Datum: centre of the back face, on the wall; x right, y up, z outwards, mm.
- Carries a 5 kg wall-hung motor drive, ducts 40 °C dusty air upwards, keeps it and a 12.5 mm ball from live boards. Flame-retardant.
- Wall: M5 at (±89, ±153), driven from the front.
- Heat sink 167 × 128 × 82: seat z 88, centre y 37, M4 at (±70.65, −16 and 90), in steel sleeves Ø7. Power module 122 × 62 on it, centre y 35.
- Power board: back z 105, M3 at (±24, 140), (±49, −64), (±66, −106); terminals on its front at y −106. Capacitors Ø35 × 80 behind it at (±28, −52), (±70, −52), (±49, −88).
- Fan 80 × 80 × 38: y 116–154, centre z 46.8, removed upwards; its cover needs 130 × 83.5. Foam washers fill 2.7 under it; its lead plugs into the power board at (51, 128), from the fan's bay.
- Back plate: front z 5, screws (±78, ±130).
- Earth bar: z 115, screws (±60, −142). Its foot, 11 wide, is screwed to the heat sink at (0, −11); a hexagon spacer, 7 across flats, joins it to the back plate at (−18.5, −142).
- Earth post, 7 across flats, from heat sink to power board at (−54.95, −4).
- Front housing: z 106, 188 × 316, M3 at (±81, ±112).
- Label: 40 × 78 × 0.2, upright on the right side, centre y −2, z 55.
- 20,000 a year.

Air and electronics must be separated, so one 2.5 mm partition at z 88 does that and carries the heat sink, with a window for the module. Everything else grows from it: bosses for heat-set M3 inserts towards the front, long hollow posts towards the back plate. Coring the posts avoids thick lumps that would sink.

I mould it in flame-retardant PC-ABS. Slides form the outer walls and their slots, so those walls need no draft; inside they thicken from 2.3 mm at the back to 3.2 mm at the partition.

The corners are scooped at 20 mm radius, which keeps the walls 10 mm from each wall screw's axis; the front flange has 6.5 mm slots for the driver. The feet are 5 mm thick, with holes above and open slots below.

Each capacitor passes through a tapered cradle, 40 mm at its mouth, which leaves room for a foam band round the 35 mm can. Bottom slots are 5 mm wide and side slots 3 mm, well under 12.5 mm. A shelf with four pins locates the fan.

The part in CadQuery (millimetres):

```python
"""Rear shell."""

from math import cos, radians, sin, sqrt, tan
import cadquery as cq


def both(x, *ys):
    """Places left and right of the centre line."""
    return [(side * x, y) for y in ys for side in (-1, 1)]


WIDTH, HEIGHT, BODY_W, BODY_H = 190, 320, 188, 316
REAR_D = 106
SCOOP_X, SCOOP_Y, SCOOP_R = 95, 161, 20
WALL, RIM, DRAFT, BLEND = 2.5, 2.3, 0.6, 0.8
LIP, LIP_H, PLAY = 1.3, 1.5, 0.2  # lap joints
BOSS_D = 8
INSERT_D = 4
INSERT_DEPTH = 7.5
PILOT = 2.4
WELL_D, WELL_WALL, TOWER_TIP_D, TOWER_TIP_H = 7, 1.8, 6.5, 8
FOOT_T, FOOT_W, FLANGE_H = 5, 16, 319
MOUNT_X, MOUNT_Y, MOUNT_D = 89, 153, 6.5  # clearance for M5 wall screws
INLET_W, INLET_L, INLET_PITCH, INLET_COUNT, INLET_Y, INLET_Z, BANK_PITCH = 3, 24.5, 5.9, 13, -107.5, 50, 28.5
LABEL_W = 40
LABEL_H = 78
LABEL_Y = -2
LABEL_Z = 55
LABEL_RECESS = 0.4
PARTITION_Z = 88
PLATE_Z = 4
PLATE_T = 1
SHELL_SCREWS, PLATE_SCREWS = both(81, -112, 112), both(78, -130, 130)
FAN_SOCKET, FAN_WINDOW = (51, 128), (36, 24)  # the fan is plugged in from its own bay
SINK_L = 128
SINK_Y = 37
FIN_PITCH = 7.85
SINK_SCREWS = both(9 * FIN_PITCH, -16, 90)
SLEEVE_D = 7
FAN = 80
FAN_BORE = 76
FAN_HOLES = 71.5
FAN_Y = 116
FAN_Z = 46.8
FAN_PINS = both(FAN_HOLES / 2, FAN_Z - FAN_HOLES / 2, FAN_Z + FAN_HOLES / 2)
SHELF_Y = FAN_Y - 2.7
HATCH_L = 130
HATCH_W = 83.5
MODULE_L = 122
MODULE_W = 62
MODULE_H = 17
MODULE_Y = 35
CAP_PITCH = 42
CAP_GROUPS = both(49, -64)
CAPS = [
    (x + CAP_PITCH / sqrt(3) * cos(radians(a)), y + CAP_PITCH / sqrt(3) * sin(radians(a)))
    for x, y in CAP_GROUPS
    for a in (30, 150, 270)
]
FUNNEL_D = 40
FUNNEL_DRAFT = 3
CRADLE_D = 43.6
CRADLE_H = 14
BLOCK_Y = -106
POWER_Z = PARTITION_Z + MODULE_H
BOARD_SCREWS, BLOCK_SCREWS = both(24, 140) + CAP_GROUPS, both(66, BLOCK_Y)
POWER_SCREWS = BOARD_SCREWS + BLOCK_SCREWS
SPACER_L = 110
SPACER_AF = 7
EARTH_W = 11
EARTH_FOOT_Y, EARTH_HEAD_Y, EARTH_Z = -11, -142, PLATE_Z + PLATE_T + SPACER_L
HEAD_SCREWS = both(60, 0)
SPACER_X = -18.5
EARTH_POST = (-7 * FIN_PITCH, -4)  # earths the power board's filter to the heat sink


def outline(inset=0):
    """The case's section, with scooped corners that let a driver reach the wall screws."""
    return (
        cq.Sketch()
        .rect(BODY_W - 2 * inset, BODY_H - 2 * inset)
        .push(both(SCOOP_X, -SCOOP_Y, SCOOP_Y))
        .circle(SCOOP_R + inset, mode="s")
        .reset()
    )


def drafted(section, length, draft=0):
    """A symmetrical section drawn up or down from the origin, narrowing by the draft."""
    body = cq.Workplane("XY").placeSketch(section).extrude(abs(length), taper=draft)
    body = cq.Workplane(obj=cq.Solid.makeSolid(body.val().Shells()[0]))
    return body if length > 0 else body.rotate((0, 0, 0), (1, 0, 0), 180)


def spread(solid, places, start, plane="XY"):
    """Copies of a solid at places on a plane."""
    return (
        cq.Workplane(plane)
        .workplane(offset=start)
        .pushPoints(places)
        .eachpoint(lambda loc: solid.moved(loc), True)
    )


def prism(inset, start, end, draft=DRAFT, r=0):
    """The case's section from one level to another, narrowing by the draft, with a radius round its far end."""
    body = drafted(outline(inset), end - start, draft)
    if r:
        body = body.faces(">Z" if end > start else "<Z").edges().fillet(r)
    return body.translate((0, 0, start))


def rounds(places, d, start, end, draft=0, plane="XY"):
    """Round bosses or holes."""
    length = abs(end - start)
    axis = cq.Vector(0, 0, 1 if end > start else -1)
    if draft:
        solid = cq.Solid.makeCone(d / 2, d / 2 - length * tan(radians(draft)), length, cq.Vector(0, 0, 0), axis)
    else:
        solid = cq.Solid.makeCylinder(d / 2, length, cq.Vector(0, 0, 0), axis)
    return spread(solid, places, start, plane)


def blocks(places, w, h, start, end, draft=0, plane="XY", r=0):
    """Rectangular pads or windows."""
    section = cq.Sketch().rect(w, h)
    if r:
        section = section.vertices().fillet(r).reset()
    return spread(drafted(section, end - start, draft).val(), places, start, plane)


def wells(body, places, mouth, end, hole, floor):
    """Hollow posts, open at one end, with a screw hole in the floor at the other."""
    bore = WELL_D + 2 * abs(end - mouth) * tan(radians(1))
    return (
        body.union(rounds(places, bore + 2 * WELL_WALL, mouth, end, 1))
        .cut(rounds(places, bore, mouth, end + (floor if end < mouth else -floor), 1))
        .cut(rounds(places, hole, mouth, end))
    )


def towers(body, places, mouth, tip):
    """Tall bosses for tapping screws, cored from behind."""
    shoulder = tip + (TOWER_TIP_H if tip < mouth else -TOWER_TIP_H)
    return (
        wells(body, places, mouth, shoulder, PILOT / 2, WELL_WALL)
        .union(rounds(places, TOWER_TIP_D, shoulder, tip, 1))
        .cut(rounds(places, PILOT, tip, 2 * shoulder - tip, DRAFT))
    )


def insert_bosses(body, places, root, top):
    return (
        body.union(rounds(places, BOSS_D + 0.4, root, top, DRAFT))
        .cut(rounds(places, INSERT_D, top, top - INSERT_DEPTH))
        .cut(rounds(places, INSERT_D - 0.4, top, root, DRAFT))
    )


def fan_bay():
    """The room that the fan drops into, and the throat under it."""
    return (
        blocks([(0, FAN_Z)], HATCH_L, HATCH_W, -BODY_H / 2, -SHELF_Y, DRAFT, "XZ")
        .union(rounds([(0, FAN_Z)], FAN_BORE, -SHELF_Y, 5 - SHELF_Y, 3, "XZ"))
        .union(blocks(both(HATCH_L / 2, FAN_Z), 8, 6, -BODY_H / 2, 4 - BODY_H / 2, 3, "XZ"))  # notches to reach the cover's tabs
    )


def wall_fixings():
    """Holes in the upper feet and slots in the lower ones."""
    slot = drafted(cq.Sketch().slot(HEIGHT - 2 * MOUNT_Y, MOUNT_D, 90), FOOT_T, 1).val()
    return rounds(both(MOUNT_X, MOUNT_Y), MOUNT_D, 0, FOOT_T, 1).add(spread(slot, both(MOUNT_X, -HEIGHT / 2), 0))


floor, cradle = PARTITION_Z + WALL, PARTITION_Z + CRADLE_H

shell = prism(0, 0, REAR_D - FOOT_T, 0)

# feet
FOOT = [(0, 0), (-FOOT_W, 0), (-FOOT_W - 6, -2.5), (-FOOT_W - 6, -FOOT_W - 6), (-1.5, -FOOT_W - 6), (0, -FOOT_W)]
for i, j in both(1, -1, 1):
    shell = shell.union(
        cq.Workplane("XY")
        .polyline([(i * (WIDTH / 2 + x), j * (HEIGHT / 2 + y)) for x, y in FOOT])
        .close()
        .extrude(FOOT_T)
        .edges(cq.selectors.NearestToPointSelector((i * WIDTH / 2, j * HEIGHT / 2, FOOT_T / 2)))
        .fillet(1.5)
    )
shell = shell.cut(wall_fixings())

# flange, slotted for a driver on the wall screws
flange = (
    cq.Sketch()
    .rect(WIDTH, FLANGE_H)
    .vertices()
    .fillet(1.5)
    .reset()
    .push(both(MOUNT_X, -HEIGHT / 2, HEIGHT / 2))
    .slot(HEIGHT - 2 * MOUNT_Y, MOUNT_D, 90, mode="s")
    .reset()
)
shell = shell.union(drafted(flange, FOOT_T, 1).translate((0, 0, REAR_D - FOOT_T)))

shell = (
    shell.cut(prism(RIM, 0, PARTITION_Z, r=BLEND))  # air duct
    .cut(prism(RIM, REAR_D, floor, r=BLEND))
    .cut(prism(LIP - PLAY, REAR_D, REAR_D - LIP_H - PLAY))
    .union(blocks([(0, SHELF_Y - 0.7)], BODY_W - 2, 3.4, PARTITION_Z, PLATE_Z + PLATE_T + PLAY, DRAFT))  # fan shelf
    .cut(fan_bay())
    .union(rounds(FAN_PINS, 4, -SHELF_Y, -FAN_Y - 3, 3, "XZ"))
    .union(blocks(both(FAN / 2 + 1.3, FAN_Z), 2, 30, -SHELF_Y, -FAN_Y - 12, 2, "XZ"))  # guide the fan onto its pins
    .union(blocks([FAN_SOCKET], *(side + 2 * WELL_WALL for side in FAN_WINDOW), floor, POWER_Z - 0.5, DRAFT, r=3.8))
    .cut(blocks([FAN_SOCKET], *FAN_WINDOW, POWER_Z, PARTITION_Z, DRAFT, r=2))  # walled off from the live parts
)
shell = towers(shell, PLATE_SCREWS, floor, PLATE_Z + PLATE_T)
shell = towers(shell, [(x, EARTH_HEAD_Y) for x, _ in HEAD_SCREWS], PARTITION_Z, EARTH_Z)

shell = (
    shell.union(rounds(CAPS, CRADLE_D, floor, cradle, DRAFT))  # cradles for the cans, tied to each other and to the walls
    .union(rounds(CAP_GROUPS, 16, floor, cradle))
    .union(blocks(both(BODY_W / 2 - 4, CAPS[0][1]), 6, 12, floor, cradle, DRAFT))
)
shell = insert_bosses(shell, SHELL_SCREWS, floor, REAR_D)
shell = insert_bosses(shell, POWER_SCREWS, floor, POWER_Z)
shell = (
    shell.cut(rounds(CAPS, FUNNEL_D, cradle, PARTITION_Z, FUNNEL_DRAFT))
    .union(blocks(both(16, BLOCK_Y + 2), 16, 1.8, floor, POWER_Z, 1))  # ribs under the terminals
    .union(blocks([(0, SINK_Y - SINK_L / 2 - 1 - PLAY)], BODY_W - 2, 2, PARTITION_Z, PARTITION_Z - 8, 1))  # ledge between heat sink and cans
    .cut(rounds([(SPACER_X, EARTH_HEAD_Y)], SPACER_AF + 6, PARTITION_Z, floor, 30))  # leads the spacer in
    .cut(blocks([(0, MODULE_Y)], MODULE_L + 3, MODULE_W + 3, floor, PARTITION_Z, 3, r=3))
    .cut(blocks([(EARTH_POST[0], EARTH_POST[1] + 4)], 10, 18, floor, PARTITION_Z, 3, r=3))
    .cut(blocks([(0, EARTH_FOOT_Y - 2)], EARTH_W + 2, 24, floor, PARTITION_Z, 3, r=1))
    .cut(rounds(SINK_SCREWS, SLEEVE_D + 3 * PLAY, floor, PARTITION_Z))
)

inlets = [
    (INLET_Y + bank * BANK_PITCH, INLET_Z + (row - (INLET_COUNT - 1) / 2) * INLET_PITCH)
    for bank in (-0.5, 0.5)
    for row in range(INLET_COUNT)
]
for side in (-1, 1):
    shell = shell.cut(blocks(inlets, INLET_L, INLET_W, side * BODY_W / 2, side * (BODY_W / 2 - 4), 2, "YZ"))

# bottom inlets
bottom_inlets = [(8 * i, FAN_Z + j) for i in range(-8, 9) for j in (-19, 19)]
shell = shell.cut(blocks(bottom_inlets, 5, 34, BODY_H / 2, BODY_H / 2 - 4, 2, "XZ"))

shell = shell.cut(
    blocks([(LABEL_Y, LABEL_Z)], LABEL_H + 1, LABEL_W + 1, BODY_W / 2, BODY_W / 2 - LABEL_RECESS, 0, "YZ", 2)
)

result = shell
```
